- Keeps air from leaking in between a robot vacuum's dust bin and its lid, at up to 2,500 Pa of suction.
- Bin rim: flat, 2 mm wide, 167.1 × 59 mm outside, corners of 5.5 mm radius.
- Lid: flat underside, held 1.4 mm above the rim by two light plastic latches. A locating ring stands down from it, 162.2 × 54.1 mm outside.
- Opened daily. It must stay with the lid and shed dust.
- The latches should not have to hold more than about 5 N of seal force.

With light latches the seal has to be very soft, and a rim only 2 mm wide offers no groove for a moulded profile. I use self-adhesive EPDM foam, die-cut as a flat frame and stuck to the lid.

The foam is 2 mm thick, so the 1.4 mm gap squeezes it by 30%, where it presses with about 4 kPa. Over a rim some 436 mm long and 2 mm wide that makes 3.5 N, within what the latches may carry. In use the suction also draws the lid down onto it.

The frame is 2.25 mm wide and its outside matches the rim, so it covers the whole rim with 0.25 mm to spare inside. Its opening of 162.6 × 54.5 mm clears the lid's ring by 0.2 mm all round, which lets the ring guide the frame while it is being stuck on.

The model, in OpenSCAD:

```openscad
// Lid seal.

$fn = 96;

BIN_X = 83;
BIN_FRONT = -24.4;
BIN_BACK = -82.3;
LID_SEAL = 2;
LID_GASKET_R = 3.3;

width = 2 * BIN_X - 3.4;
height = BIN_FRONT - BIN_BACK - 3.4;
land = 2.25;
thick = LID_SEAL;

module oblong(width, height, corner) {
    offset(r = corner)
        square([width - 2 * corner, height - 2 * corner], center = true);
}

module foam() {
    linear_extrude(height = thick)
        difference() {
            oblong(width + 2 * land, height + 2 * land, LID_GASKET_R + land);
            oblong(width, height, LID_GASKET_R);
        }
}

foam();
```
